This piece carries a small upright servo and lets it shift to fit and tension a toothed belt. Datum: the motor's normal axis at the support's top face, x toward the driven shaft.

- Motor, standing on top: 40 mm square flange, 30 mm pilot 2.5 mm high, four clearance holes for M4 on a 46 mm circle at 45°.
- Support: two flat arms, from 22 to 36 mm either side of the middle, with M4 threads at x −8.5 and 13.5, y ±29.
- The motor must move 7 mm toward the driven shaft and 2 mm away from it.
- A 27 mm pulley hangs on the motor's shaft below.
- Room in every position: x −30 to 30, and 78 mm wide.
- Belt pull from the motor's peak torque: 83 N, plus tension.
- Indoors. 200 a year.

The piece is flat, with one round hole and four slots, so it is laser cut from sheet. The motor's screws need threads in it. In 4 mm of steel an M4 gets more than five full turns, and the 2.5 mm pilot disappears in the thickness. That settles S235 at 4 mm, zinc plated.

The pilot's hole is 30.3 mm. The laser leaves the four motor holes out; they are drilled and tapped in a jig.

The slots are 4.5 mm wide with 9 mm between their end centres, which is the 7 + 2 mm of travel. They sit at x ±11, so the support's threads lie 2.5 mm off their middles, and this splits the travel as asked. At y ±29 the screws stand clear of the motor's flank and can be reached from above.

The outline is 45 × 72 mm. Shifted fully forward, its edge comes to x 29.5, half a millimetre inside the room.

The part in build123d (millimetres):

```python
"""Motor plate."""

import math
from collections import namedtuple
from build123d import *

PITCH = {3: 0.5, 4: 0.7, 5: 0.8, 20: 1.5, 24: 1, 25: 1.5, 32: 1.5}
CLEARANCE = {3: 3.4, 4: 4.5, 5: 5.5, 8: 9}
COUNTERBORE = {3: (6, 3.5), 4: (8, 4.5), 5: (10, 5.5)}  # diameter, depth
COUNTERSINK = 6.72  # ISO 10642 M3
Holes = namedtuple("Holes", "kind size at depth sink", defaults=[None])
FACING = {"+Z": (0, 0, 0), "-Z": (180, 0, 0), "+X": (0, 90, 0), "-X": (0, -90, 0), "+Y": (-90, 0, 0), "-Y": (90, 0, 0)}


def polar(radius, angle):
    return radius * math.cos(math.radians(angle)), radius * math.sin(math.radians(angle))


def ring(circle, count, start=0, x=0):
    """Points evenly spaced on a circle of that diameter about (x, 0)."""
    return [(x + u, v) for u, v in (polar(circle / 2, start + 360 * k / count) for k in range(count))]


def pairs(*points):
    """Each point, and its mirror image in the middle plane."""
    return [(x, side * y) for x, y in points for side in (-1, 1)]


def on(face, level, points):
    """Places on a face that looks along an axis. Points are (x, y) on Z faces, (z, y) on X faces, (x, z) on Y faces."""
    spot = {"Z": lambda a, b: (a, b, level), "X": lambda a, b: (level, b, a), "Y": lambda a, b: (a, level, b)}[face[1]]
    return [Location(spot(*point), FACING[face]) for point in points]


Servo = namedtuple("Servo", "frame length flange_t pilot pilot_h circle screw shaft shaft_l rotor stack power_at encoder_at")
SLIDE_SERVO = Servo(40, 112, 5, 30, 2.5, 46, 4, 8, 25, 20, 34, 62, 100)
MOTOR_PLATE, MOTOR_PLATE_T, MOTOR_SLOTS = (45, 72), 4, pairs((-11, 29), (11, 29))
TAKE_IN, TAKE_UP = 7, 2  # the motor's travel toward the driven shaft, to pass the belt over a flange, and away from it, to tension it
MOTOR_PLATE_HOLES = {"motor screws": Holes("tap through", 4, on("+Z", MOTOR_PLATE_T, ring(SLIDE_SERVO.circle, 4, 45)), MOTOR_PLATE_T)}
DOWN = (Align.CENTER, Align.CENTER, Align.MAX)


def sink_depth(holes):
    return holes.sink or COUNTERBORE[holes.size][1]


def pilot_drill(holes):
    """Diameter and full depth of the first drill."""
    if holes.kind.startswith("tap"):
        return round(holes.size - PITCH[holes.size], 2), holes.depth + 2 * PITCH[holes.size] * (holes.kind == "tap")
    if holes.kind.startswith("ream"):
        return holes.size - 0.2, holes.depth + (holes.kind == "ream")
    return holes.size if holes.kind == "through" else CLEARANCE[holes.size], holes.depth


def drill(table):
    for holes in table.values():
        d, depth = pilot_drill(holes)
        with Locations(*holes.at):
            Cylinder(d / 2, depth, align=DOWN, mode=Mode.SUBTRACT)
            if holes.kind.startswith(("tap", "ream")):
                Cylinder(holes.size / 2, holes.depth, align=DOWN, mode=Mode.SUBTRACT)
            if holes.kind.startswith("ream"):
                Cone(holes.size / 2, holes.size / 2 + 0.3, 0.3, align=DOWN, mode=Mode.SUBTRACT)
            if holes.kind == "counterbore":
                Cylinder(COUNTERBORE[holes.size][0] / 2, sink_depth(holes), align=DOWN, mode=Mode.SUBTRACT)
            if holes.kind == "countersink":
                Cone(d / 2, COUNTERSINK / 2, (COUNTERSINK - d) / 2, align=DOWN, mode=Mode.SUBTRACT)


def prism(sketch, z0, z1, taper=0, mode=Mode.ADD):
    extrude(sketch.moved(Location((0, 0, z0))), z1 - z0, dir=(0, 0, 1), taper=taper, mode=mode)


def motor_plate_outline():
    with BuildSketch() as sketch:
        RectangleRounded(*MOTOR_PLATE, 3)
        Circle((SLIDE_SERVO.pilot + 0.3) / 2, mode=Mode.SUBTRACT)
        with Locations(*MOTOR_SLOTS):
            SlotCenterToCenter(TAKE_IN + TAKE_UP, CLEARANCE[4], mode=Mode.SUBTRACT)
    return sketch.sketch


with BuildPart() as plate:
    prism(motor_plate_outline(), 0, MOTOR_PLATE_T)
    drill(MOTOR_PLATE_HOLES)

result = plate.part
```
